This is the cabinet floor of a wheeled cooking machine. It lies on a welded frame that measures 947.6 mm across and 682.8 mm from front to rear, and it must not stand out beyond it. The frame's members are 40 mm wide: one along each edge and one from front to rear, 672 to 712 mm from the left. Posts stand on the floor directly over those members.

Eight sauce canisters, 23 kg when full, stand in the larger left bay. In the right bay an inverter blows its warm air down and out. The air needs a 114 mm opening centred 809.8 mm from the frame's left edge and 214 mm from its front. A filter grille goes under it, held by four M4 screws on a 105 mm square and fitted from below.

Spilt sauce and wash water will reach this part. 200 a year.

The frame carries the posts, so the floor only has to close the bays and hold canisters. A flat 1.21 mm sheet of 304 is enough, laser-cut to 947.6 x 682.8 mm, flush with the frame and welded to it.

The left bay is about 630 x 600 mm. With its edges held, 23 kg spread over it bends the sheet by a little under 2 mm. The formula for small bending gives over 3 mm, but a sheet that sags by more than its own thickness also pulls taut. Nothing that needs alignment stands there, so I accept that rather than pay for a thicker sheet or another rail. Spilt sauce will gather in the dip, and has to be wiped up with the canisters lifted out.

The right bay gets the 114 mm air opening. Round it are four 5.4 mm holes on the 105 mm square for self-clinching M4 nuts. The grille can then be changed from below, without anyone holding a nut inside among the electrics. 1.21 mm alone would give an M4 thread less than two turns.

There are no folds. The members underneath already stiffen every edge.

The part in build123d (millimetres):

```python
"""Floor. x runs to the right, y to the rear, z up. The frame's front left corner lies at x = 1.21, y = 26, and its top at z = 190."""

import math
from build123d import *

SKIN = 1.21
CLINCH = {3: (4.2, 6.3, 1.5), 4: (5.4, 7.9, 2), 6: (8.7, 11, 4)}  # self-clinching nuts: hole, body, height
WIDTH, DEPTH, BASE_Z = 950, 710, 150
COLUMN_X = 672
TUBE = 40
FRAME_Y = 26
RIGHT_IN = WIDTH - SKIN
REAR_IN = DEPTH - SKIN
FLOOR_Z = BASE_Z + TUBE + SKIN
FAN_PITCH, MIDDLE_X = 105, (COLUMN_X + WIDTH) / 2
FLOOR_VENT = (MIDDLE_X, 240)
VENT_HOLE = 114


def corners(w, h=None, centre=(0, 0)):
    return [(centre[0] + i * w / 2, centre[1] + j * (h or w) / 2) for i in (-1, 1) for j in (-1, 1)]


def outline(points):
    """A closed outline through points (u, v), or (u, v, r) for a rounded corner."""
    spots, ends = [Vector(p[0], p[1]) for p in points], []
    for k, p in enumerate(points):
        at, r = spots[k], p[2] if len(p) > 2 else 0
        back, ahead = (spots[k - 1] - at).normalized(), (spots[(k + 1) % len(spots)] - at).normalized()
        half = math.radians(back.get_angle(ahead)) / 2
        reach = r / math.tan(half)
        ends.append((at + back * reach, at + (back + ahead).normalized() * (r / math.sin(half) - r) if r else None, at + ahead * reach))
    with BuildSketch() as sketch:
        with BuildLine():
            for k, (start, middle, end) in enumerate(ends):
                if (start - ends[k - 1][2]).length > 1e-6:
                    Line(ends[k - 1][2], start)
                if middle:
                    ThreePointArc(start, middle, end)
        make_face()
    return sketch.sketch


def rect(u0, u1, v0, v1, r=0):
    return outline([(u0, v0, r), (u1, v0, r), (u1, v1, r), (u0, v1, r)])


def discs(d, *centres):
    with BuildSketch() as sketch:
        with Locations(*(centres or [(0, 0)])):
            Circle(d / 2)
    return sketch.sketch


def pad(axis, a, b, sketch, mode=Mode.ADD):
    low, high = sorted((a, b))
    plane = {"x": Plane.YZ.offset(low), "y": Plane.XZ.offset(-high), "z": Plane.XY.offset(low)}[axis]
    extrude(plane * sketch, high - low, dir=plane.z_dir, mode=mode)


def cut(axis, a, b, sketch):
    pad(axis, a, b, sketch, Mode.SUBTRACT)


def holes(axis, a, b, d, centres):
    cut(axis, a, b, discs(d, *centres))


def vent_holes(axis, a, b, at, screw_hole):
    holes(axis, a, b, VENT_HOLE, [at])
    holes(axis, a, b, screw_hole, corners(FAN_PITCH, centre=at))


with BuildPart() as part:
    pad("z", FLOOR_Z - SKIN, FLOOR_Z, rect(SKIN, RIGHT_IN, FRAME_Y, REAR_IN))
    vent_holes("z", FLOOR_Z - SKIN, FLOOR_Z, FLOOR_VENT, CLINCH[4][0])  # the inverter's air leaves here

result = part.part
```
